We need a planet wheel for the output stage of a gear that runs inside a belt conveyor's drum. Six identical wheels, two on each of three fixed pins, pass the torque from a sun to a ring.

- Pins: steel, Ø5, 20.625 mm from the drum's axis.
- Sun: steel, 18 teeth. Ring: polyamide, 48 teeth. Both are module 1.25 with a 25° pressure angle, and their teeth are already thinned by 0.2 mm for backlash.
- Along the pin, from the pin plate's face: an aluminium floor at 18.5 mm closes the space for both wheels. The ring's teeth run from 1.25 to 17.25 mm. The floor has a Ø30.5 eye on the drum's axis.
- Tooth load per wheel, at sun and ring: about 23 N continuous, 52 N in a jam, in both directions.
- Speed: 560 rpm, for 20,000 hours in mineral oil at up to about 80 °C.
- Quantity: 60,000 a year.

At 60,000 a year a moulded wheel costs far less than a cut one, and acetal slides well on a steel pin in oil. The centre distance and the two mating wheels call for 15 teeth. Sun and ring already give the backlash, so these teeth keep their full thickness.

The teeth are 8 mm wide, and about 7.5 mm of that meets the ring. Root stress is estimated at 9.7 MPa against about 12.5 MPa allowed in hot oil. A jam exceeds that limit, at over 20 MPa: to be tested.

The pin carries both tooth loads: 2 × 23 / (5 × 8) = 1.2 MPa. The bore is Ø5.2, which leaves room for moulding spread and oil.

A Ø8.5 collar stands 0.5 mm proud on each face, so collars rub and teeth do not. The floor's eye clears them by 1.1 mm. Two wheels take 18 mm and leave 0.5 mm of float. Both faces are alike, so either way round fits.

The model, in OpenSCAD:

```openscad
// Second planet, for the output stage.
// z = 0 is an end face of the teeth, not the pin plate's face; the collar reaches 0.5 mm below it.

$fn = 96;

PLANET_2 = [1.25, 15]; // module, number of teeth
FACE = 8; // each of the second stage's pins carries two planets
PRESSURE_ANGLE = 25;
PIN_D = 5;
PLANET_PLAY = 0.2;
PLANET_HUB = 8.5;
THRUST = 0.5;
PLANET_2_L = FACE + 2 * THRUST;

bore = (PIN_D + PLANET_PLAY) / 2;
top = FACE + THRUST;
eps = 0.01;

function polar(r, a) = [r * cos(a), r * sin(a)];
function turn(p, a) = [p.x * cos(a) - p.y * sin(a), p.x * sin(a) + p.y * cos(a)];

// Half the angle of a tooth at radius r, on an involute from the base circle
function half_tooth(r, base, count) =
    let (roll = acos(base / max(r, base)))
    90 / count + (tan(PRESSURE_ANGLE) - tan(roll)) * 180 / PI - PRESSURE_ANGLE + roll;

// Involute outline with a tooth on +x
module teeth(wheel) {
    count = wheel[1];
    pitch = wheel[0] * count / 2;
    base = pitch * cos(PRESSURE_ANGLE);
    low = pitch - wheel[0];
    high = pitch + wheel[0];
    root = low - wheel[0] / 4;

    steps = 12;
    flank = [for (i = [0 : steps])
        let (r = low + (high - low) * i / steps)
        [r, half_tooth(r, base, count)]];
    tip_half = flank[steps][1];

    // Root arc, through both flanks' feet and the root circle
    gap = polar(low, 180 / count - flank[0][1]);
    depth = gap.x - root;
    root_r = (gap.y * gap.y + depth * depth) / (2 * depth);
    root_half = asin(gap.y / root_r);

    polygon([for (k = [0 : count - 1])
        let (a = 360 * k / count)
        each concat(
            [for (i = [0 : steps]) polar(flank[i][0], a - flank[i][1])],
            [for (i = [1 : 3]) polar(high, a + tip_half * (i / 2 - 1))],
            [for (i = [steps : -1 : 0]) polar(flank[i][0], a + flank[i][1])],
            [for (i = [1 : steps - 1])
                turn([root + root_r, 0] + polar(root_r, 180 + root_half * (1 - 2 * i / steps)),
                     a + 180 / count)]
        )]);
}

difference() {
    union() {
        linear_extrude(FACE) teeth(PLANET_2);
        translate([0, 0, FACE / 2])
            cylinder(d = PLANET_HUB, h = PLANET_2_L, center = true);
    }
    rotate_extrude()
        polygon([
            [0, -THRUST - eps], [bore + 0.2, -THRUST - eps], [bore + 0.2, -THRUST],
            [bore, 0], [bore, FACE],
            [bore + 0.2, top], [bore + 0.2, top + eps], [0, top + eps]
        ]);
}
```
